- Carries two batteries behind the frame of a tracked mower; 300 a year.
- Datum: machine's middle (x), end faces of the frame rails (y, rearward), rails' top (z).
- Rails: 50 mm square steel, centred at x ±380. They are its only support.
- Batteries: each 267 × 77 × 170 high, lower long edges rounded 4, centred at x ±321. Separate end stops reach x ±458.
- Hold-down rods, M8: x ±170, y 30.
- Isolator on top: press-in M4 studs at x ±54, y 52. Hot resistor below: press-in posts, 7.1 body, at x ±144, y 50.
- Two battery leads come from the front at x ±137, z −59, in grommets for an 18 mm hole in 3 mm sheet.
- A cabinet overhangs the rail ends by 3 mm from z = 0 upward.
- Load: 21 kg, with 3 g jolts. Rain and mud.

The load is light and the support is two rail ends, so one folded sheet does the job: 3 mm S235, laser cut and bent twice, with the holes for press-in studs and posts drilled. The front wall rises 80 mm from the floor and lies flat on the rail ends for welding. It stops at their top, under the cabinet.

With the tray's own 4 kg, each side carries 370 N in a 3 g jolt, at 42 mm at most, or 15.5 N m. Even if only the 50 mm of wall at the rail takes it, the stress there is 15,500 / (50 × 3² / 6) = 207 MPa, under the steel's 235.

Between the wall and the 30 mm rear lip there are 78 mm, which leaves a 77 mm battery 0.5 on each side. The inner bend radius of 3 clears the battery's rounded edge. At 924 mm the tray is 4 mm longer at each end than the stops, which leaves room for their welds. With the floor at z −80, the lead holes stay 9 mm clear of the bend.

Between the batteries, two 10 mm holes at x ±165, y 60 drain the floor, and drip 10 mm clear of the resistor's ends. Without them rain could stand up to 30 mm deep round the isolator, since the only other ways out are gaps of 0.5 mm past the batteries, which mud closes.

CAD program (OpenSCAD, mm):

```openscad
// Battery tray. The origin is the machine's: the rails' end faces lie at y = 525 and their top at z = 400.

$fn = 96;

SIDES = [1, -1];  // left, right
TUBE = 50;
FRAME_Z = 375;
FRAME_TOP = FRAME_Z + TUBE / 2;
RAIL_REAR = 525;
BATTERY = [267, 77, 170];
BATTERY_PLAY = 0.5;
TRAY_T = 3;
TRAY_HALF = 462;
TRAY_Z = 320;
TRAY_LIP = 30;
BATTERY_Y = RAIL_REAR + TRAY_T + BATTERY_PLAY + BATTERY[1] / 2;
TRAY_REAR = 2 * BATTERY_Y - RAIL_REAR;
CLAMP_RODS_X = 170;
CLAMP_Y = BATTERY_Y - 12;
MAIN_FUSE = [120, 36, 30, 2];  // on the tray, between the batteries, where a hand reaches its key
MAIN_FUSE_Y = BATTERY_Y + 10;
RESISTOR = [300, 60, 45];  // in the open air under the tray
RESISTOR_Y = BATTERY_Y + 8;
BATTERY_GLAND_X = 137;
GROMMET_HOLE = 18;  // the battery leads pass the tray's wall
GROMMET_Z = 341;
TRAY_DRAIN = 10;  // between the batteries, beyond the resistor's ends
TRAY_DRAINS = [for (s = SIDES) [s * 165, RAIL_REAR + 60]];
STANDOFF_M4 = 7.1;
CLEAR_M8 = 9;
eps = 0.01;

// Two screw holes in the feet of an electrical unit, at the height y.
function foot_holes(size, y) = [for (s = SIDES) [s * (size[0] / 2 - 6), y]];

TRAY_STUDS = foot_holes(MAIN_FUSE, MAIN_FUSE_Y);
TRAY_POSTS = foot_holes(RESISTOR, RESISTOR_Y);

// A rectangle between two corners, its lower corners rounded.
module trough(low, high, radius) {
    hull() {
        for (y = [low[0] + radius, high[0] - radius])
            translate([y, low[1] + radius]) circle(radius);
        translate([low[0], low[1] + radius])
            square([high[0] - low[0], high[1] - low[1] - radius]);
    }
}

// The section of the bent sheet, y to the right and z up.
module section() {
    difference() {
        trough([RAIL_REAR, TRAY_Z - TRAY_T], [TRAY_REAR, FRAME_TOP], 2 * TRAY_T);
        trough([RAIL_REAR + TRAY_T, TRAY_Z], [TRAY_REAR - TRAY_T, FRAME_TOP + eps], TRAY_T);
        // the rear wall is only a lip
        translate([TRAY_REAR - TRAY_T - 1, TRAY_Z + TRAY_LIP])
            square([TRAY_T + 2, FRAME_TOP - TRAY_Z - TRAY_LIP + 1]);
    }
}

// Holes through the tray's floor.
module floor_holes(places, diameter) {
    for (at = places)
        translate([at[0], at[1], TRAY_Z - TRAY_T - eps])
            cylinder(d = diameter, h = TRAY_T + 2 * eps);
}

module tray() {
    difference() {
        rotate([90, 0, 90])
            linear_extrude(2 * TRAY_HALF, center = true) section();
        floor_holes([for (s = SIDES) [s * CLAMP_RODS_X, CLAMP_Y]], CLEAR_M8);
        floor_holes(TRAY_STUDS, 4);
        floor_holes(TRAY_POSTS, STANDOFF_M4);
        floor_holes(TRAY_DRAINS, TRAY_DRAIN);
        for (s = SIDES)
            translate([s * BATTERY_GLAND_X, RAIL_REAR - eps, GROMMET_Z])
                rotate([-90, 0, 0]) cylinder(d = GROMMET_HOLE, h = 2 * TRAY_T);
    }
}

tray();
```
